- Holds the battery of an indoor robot from below, and comes off downward with it.
- Battery: 150 mm wide (x), 170 mm long (y), 115 mm high, 4.9 kg, its edges rounded to a 5 mm radius. Its underside is level with the chassis's underside, 38 mm above the floor.
- It passes through a chassis opening of 152 × 180 mm. The opening holds it sideways; fore and aft the tray must.
- From the opening's centre, M4 threads in the chassis's underside lie at (±90, ±40) mm.
- A foam pad above the battery is squeezed by 1.9 mm and must stay squeezed over sills; reckon with three times the battery's weight.
- Keep at least 30 mm above the floor, screw heads included.
- One technician changes it with hand tools. Make 2,000 a year.

The tray is a shallow cradle that must stay flat, or the foam above loses its squeeze. I laser-cut it from 3.04 mm mild steel, bend it twice and zinc-plate it.

Three times the weight is about 150 N over the 180 mm between the screw rows. A 110 mm wide plate then sags about 0.2 mm; in 1.9 mm sheet it would be nearly 0.9 mm, half the foam's squeeze.

The plate is 204 × 110 mm, wide enough for four 4.5 mm holes at (±90, ±40). A strip 130 mm wide runs lengthwise and turns up at both ends to 30 mm. Its inner faces are 172 mm apart, 1 mm from the battery at each end, and their outsides clear the chassis opening by 1 mm. The underside lies 35 mm above the floor, and the screw heads still clear 30 mm.

The model, in CadQuery:

```python
"""Battery tray. Screwed under the chassis; it lifts the battery against the foam pad above.

The origin is on the tray's underside, below the centre of the chassis opening and 35 mm above the floor.
"""

import cadquery as cq

SIDES = (1, -1)  # right, left
MEDIUM = 3.04
BEND_RADIUS = {MEDIUM: MEDIUM}  # inside
CLEAR = {4: 4.5}  # clearance holes by thread
BATTERY = (150, 170, 115)
BATTERY_PLAY = 1

BATTERY_SCREWS = [(i * 90, k * 40) for i in SIDES for k in SIDES]

end = BATTERY[1] / 2 + BATTERY_PLAY + MEDIUM / 2

inside = (
    cq.Workplane("XY", origin=(0, 0, MEDIUM))
    .box(130, 2 * end - MEDIUM, 30, centered=(True, True, False))
    .edges("|X and <Z")
    .fillet(BEND_RADIUS[MEDIUM])
)
strip = (
    cq.Workplane("XY")
    .box(130, 2 * end + MEDIUM, 30, centered=(True, True, False))
    .edges("|X and <Z")
    .fillet(BEND_RADIUS[MEDIUM] + MEDIUM)
    .cut(inside)
)

plate = (
    cq.Workplane("XY")
    .box(204, 110, MEDIUM, centered=(True, True, False))
    .edges("|Z")
    .fillet(8)
    .faces(">Z")
    .workplane(origin=(0, 0, MEDIUM))
    .pushPoints(BATTERY_SCREWS)
    .hole(CLEAR[4])
)

tray = strip.union(plate)

result = tray
```
